This carries a zoom lens and camera, looking straight down through a 58 mm port in a cabinet's roof. Datum: optical axis and roof top, in mm.

The roof has four M4 threads on an 88 square, centred 7 in front of the axis. Spacers of 2 hold the bracket off the roof. The lens is 68 wide, and its flat back lies 47 behind the axis. Its ¼-20 hole is 58 up at the lowest setting. A hand knob on the far side of the bracket clamps it there, and the user must be able to raise it by at least 5. A disc of 86 diameter on the lens and a foam pad under it need a flat seat around the port.

Lens and camera weigh 6.5 N, acting on the axis. That may shift the view by no more than 2 at the gel, about 520 below the lowest clamping point. Stray reflections near the port are unwelcome. 300 a year.

Base and upright are one piece of 3 mm aluminium 5052-H32, laser cut, bent once and anodised black.

The base is 114 mm square, with the 58 mm port and four countersunk holes. The upright is 68 mm wide, like the lens, and its front face lies 47 mm behind the axis.

Stiffness sets the thickness. The weight acts 48.5 mm from the upright's middle, 315 N mm in all. Over 53 mm up to the clamp, with I = 68 × 3³/12 = 153 mm⁴, it leans 315 × 53/(70,000 × 153) = 0.0016 rad, or 0.8 mm at the gel. The base, if its screws act as hinges, adds an estimated 0.7 mm. A 2 mm sheet would lean 3.4 times as much and miss the limit.

The slot is 6.6 mm wide for the 6.35 mm stud. It allows 0.5 mm down, so that the lens can settle on its pad, and 82 mm up, though above about 25 mm the view may shift by more than 2 mm.

CAD program (CadQuery, mm):

```python
"""Camera bracket.

Origin: optical axis and underside of the base, 2 above the roof top; +X points to the back.
TOP (the roof top), KNOB_Z and UPRIGHT_TOP are heights above the surface that the cabinet stands on.
"""

import cadquery as cq

TOP = 683
BASE, BASE_X, BRACKET_T, BASE_PITCH, UPRIGHT_W, UPRIGHT_TOP = 114, -7, 3, 88, 68, 838
SLOT_W = 6.6
LIFT = 82
KNOB_Z = 741
LENS_BACK = 47
PORT_D = 58
GASKET_FITTED = 2
DROP = 0.5
M4_CLEAR = 4.5
M4_SINK = 8.96
BASE_Z = TOP + GASKET_FITTED

tangent = LENS_BACK - BRACKET_T
outside = LENS_BACK + BRACKET_T
height = UPRIGHT_TOP - BASE_Z

base = (
    cq.Workplane("XY", origin=(BASE_X, 0, 0))
    .box(BASE, BASE, BRACKET_T, centered=(True, True, False))
    .edges("|Z")
    .fillet(1)
)
relief = (
    cq.Workplane("XY", origin=(tangent - 2, 0, 0))
    .box(10, UPRIGHT_W + 2 * BRACKET_T, BRACKET_T, centered=(False, True, False))
)  # bend relief
port = cq.Workplane("XY").circle(PORT_D / 2).extrude(BRACKET_T)

# Sheet with an inside radius of its thickness
upright = (
    cq.Workplane("XZ")
    .moveTo(tangent - 3, 0)
    .lineTo(tangent, 0)
    .tangentArcPoint((outside, 2 * BRACKET_T), relative=False)
    .lineTo(outside, height)
    .lineTo(LENS_BACK, height)
    .lineTo(LENS_BACK, 2 * BRACKET_T)
    .tangentArcPoint((tangent, BRACKET_T), relative=False)
    .lineTo(tangent - 3, BRACKET_T)
    .close()
    .extrude(UPRIGHT_W / 2, both=True)
)
slot = (
    cq.Workplane("YZ", origin=(LENS_BACK, 0, KNOB_Z - BASE_Z + (LIFT - DROP) / 2))
    .slot2D(LIFT + DROP + SLOT_W, SLOT_W, 90)
    .extrude(BRACKET_T)
)

bracket = base.cut(relief).cut(port).union(upright).cut(slot)

result = (
    bracket.copyWorkplane(cq.Workplane("XY", origin=(BASE_X, 0, BRACKET_T)))
    .rarray(BASE_PITCH, BASE_PITCH, 2, 2)
    .cskHole(M4_CLEAR, M4_SINK, 90, BRACKET_T)
)
```
